Design the tube round the motor of a slim linear drive, of which a robotic hand has four, one for each finger; that makes 4,000 a year. Measure z from the drive's tail pivot, x and y from its axis.

It has to
- fill the space between the tail cap at z 9.5 and the reducer housing at z 31.5, whose outline is x ±5.7, y −8.1 to 5.7, in a frame bay 12.8 mm wide;
- take a motor 10 mm in diameter and 20 mm long;
- let two 1.6 mm tie rods pass at (4.2, 4.2) and (−4.2, −4.2);
- hold a circuit board 9.5 mm wide and 0.8 mm thick at y −6.2 to −7.0, with chips and motor wires on the side toward the motor;
- allow soldering on the board's outer face after closing, at z 9.5 to 11.5 for a sensor and around z 20 for the cable;
- pass on 1410 N of thrust between its ends, which 8 kg on an open fingertip make.

The section hardly changes over the 22 mm length, so a 6063 extrusion gives bore, board channel and rod grooves at once. Each piece is sawn off, faced and bored to 10.1 mm for the motor.

The outline follows the neighbours, 11.4 × 13.8 mm. That leaves 0.65 mm of wall beside the motor. The tie rods therefore lie in grooves that open into the bore, as closed holes would have no wall there. The board slides into two side grooves, with room for chips above it and a throat 4.4 mm wide for the wires.

Two windows in the belly open the board's back: 5.2 mm wide at the tail end for the sensor, and 7.4 mm wide at z 17.8 to 25.2 for the cable.

Six shallow grooves, 0.25 mm deep, and a score line run round the outside. At the weakest place about 34 mm² of metal remain, so the thrust makes 1410 / 34 = 41 MPa.

The model, in CadQuery:

```python
"""Motor housing."""

import math

import cadquery as cq

MOTOR_SIZE = {"Finger": (10, 20), "Thumb": (8, 16)}
MOTOR_BORE = {kind: d + 0.1 for kind, (d, _) in MOTOR_SIZE.items()}
BODY_HALF, BODY_BELLY, BODY_CORNER = 5.7, -8.1, 1.2
CAP_END = 9.5
MOTOR_SPLIT = 31.5
RIBS, SCORE_LINE = [18.5 + 2.1 * k for k in range(6)], 15.6
TIE_RODS = [(4.2, 4.2), (-4.2, -4.2)]
DRIVER_HALF = 4.75
DRIVER_T = 0.8
DRIVER_TOP = 6.2
THROAT = 2.2
DRIVER_BACK = DRIVER_TOP + DRIVER_T
LEAD_Z = {"Finger": 20, "Thumb": 22}  # where the lead meets the driver board
WINDOWS = {  # over the board's back, where lead and flex tails are soldered once the case is shut, and then potted: half width, from, to
    "Motor housing": [(2.6, CAP_END - 2, CAP_END + 4), (3.7, LEAD_Z["Finger"] - 2.2, LEAD_Z["Finger"] + 5.2)],
}
LENGTH = MOTOR_SPLIT - CAP_END


def body_section(start, height, inset=0.0):
    return (
        cq.Workplane("XY", origin=(0, (BODY_HALF + BODY_BELLY) / 2, start))
        .rect(2 * (BODY_HALF - inset), BODY_HALF - BODY_BELLY - 2 * inset)
        .extrude(height)
        .edges("|Z")
        .fillet(BODY_CORNER - inset)
    )


def groove(start, height, depth):
    return body_section(start, height, -1).cut(body_section(start, height, depth))


def tie_rod_grooves(width):
    """The tie rods lie in grooves beside motor and reducer."""
    length = 2 * math.hypot(*TIE_RODS[0]) + width
    return cq.Workplane("XY", origin=(0, 0, CAP_END)).slot2D(length, width, 45).extrude(LENGTH)


def channel_corners():
    """The channel beside a motor: a throat for the wires, room for the chips, and a groove for each edge of the board."""
    half = [(THROAT, 3), (THROAT, 5), (3.2, 5), (4.2, 5.7), (4.2, DRIVER_TOP - 0.1), (DRIVER_HALF + 0.1, DRIVER_TOP - 0.1), (DRIVER_HALF + 0.1, DRIVER_BACK + 0.1)]
    return [(x, -y) for x, y in half] + [(-x, -y) for x, y in reversed(half)]


def window(half, low, high):
    return (
        cq.Workplane("XZ", origin=(0, -DRIVER_TOP, (low + high) / 2))
        .rect(2 * half, high - low)
        .extrude(-DRIVER_TOP - BODY_BELLY)
        .edges("|Y")
        .fillet(1.6)
    )


bore = cq.Workplane("XY", origin=(0, 0, CAP_END)).circle(MOTOR_BORE["Finger"] / 2).extrude(LENGTH)
channel = cq.Workplane("XY", origin=(0, 0, CAP_END)).polyline(channel_corners()).close().extrude(LENGTH)

housing = body_section(CAP_END, LENGTH).cut(bore).cut(channel).cut(tie_rod_grooves(1.7))
for z in RIBS:
    housing = housing.cut(groove(z, 0.8, 0.25))
housing = housing.cut(groove(SCORE_LINE, 0.4, 0.15))
for half, low, high in WINDOWS["Motor housing"]:
    housing = housing.cut(window(half, low, high))

result = housing
```
